Design the axle of the small front caster under a robot vacuum and mop. The wheel is acetal, 24 in diameter and 17 wide, and turns on your axle; its bore tapers slightly from both ends, so it bears near the middle. The nylon fork has cheeks from 9.4 to 11.1 mm either side of the wheel's centre plane. Fork and wheel will be bored to suit your diameter.

The axle mustn't creep out or turn in the fork. It goes in from one side, after the wheel. The fork's underside is a cone that rises outward at 40 degrees and passes 14.9 mm from the centre plane at this height; nothing may stand out of it.

Load: up to 9 N at rest, 40 N in a knock against a sill. Expect dust, hair and wet floors. Quantity: 100,000 a year.

A headed steel pin goes in with one push and needs no clip. It is cold headed from C10C and zinc plated against the wet.

With the wheel bearing in the middle, 40 N over 20 mm between the cheeks gives 200 N mm. A 3 mm pin has a section modulus of 2.65 mm³, so it sees 75 MPa, which is light for this steel and leaves it straight after knocks.

The shank is 22 mm long and reaches nearly through both cheeks. The head, 4.8 mm across and 1 mm thick, stops it on one side and ends 12 mm from the centre plane. There its chamfered lower edge stays just inside the fork's slope. A short knurl under the head bites into that cheek, so the pin neither turns nor creeps, while the rest stays smooth for the wheel. The tip is chamfered to find the second cheek.

The part in CadQuery (millimetres):

```python
"""Caster axle."""

import cadquery as cq

CASTER_AXLE_D = 3
CASTER_AXLE_L = 22


def pin_profile(d, length, head_d, head_h):
    """A headed pin; z = 0 under its head."""
    return [(0, -length), (d / 2 - 0.3, -length), (d / 2, 0.3 - length), (d / 2, 0), (head_d / 2, 0), (head_d / 2, head_h - 0.3), (head_d / 2 - 0.3, head_h), (0, head_h)]


CASTER_AXLE_PROFILE = pin_profile(CASTER_AXLE_D, CASTER_AXLE_L, 4.8, 1)

# knurled under its head
axle = (
    cq.Workplane("XZ")
    .polyline(CASTER_AXLE_PROFILE)
    .close()
    .revolve(360, (0, 0, 0), (0, 1, 0))
    .rotate((0, 0, 0), (0, 0, 1), 90)
)

result = axle
```
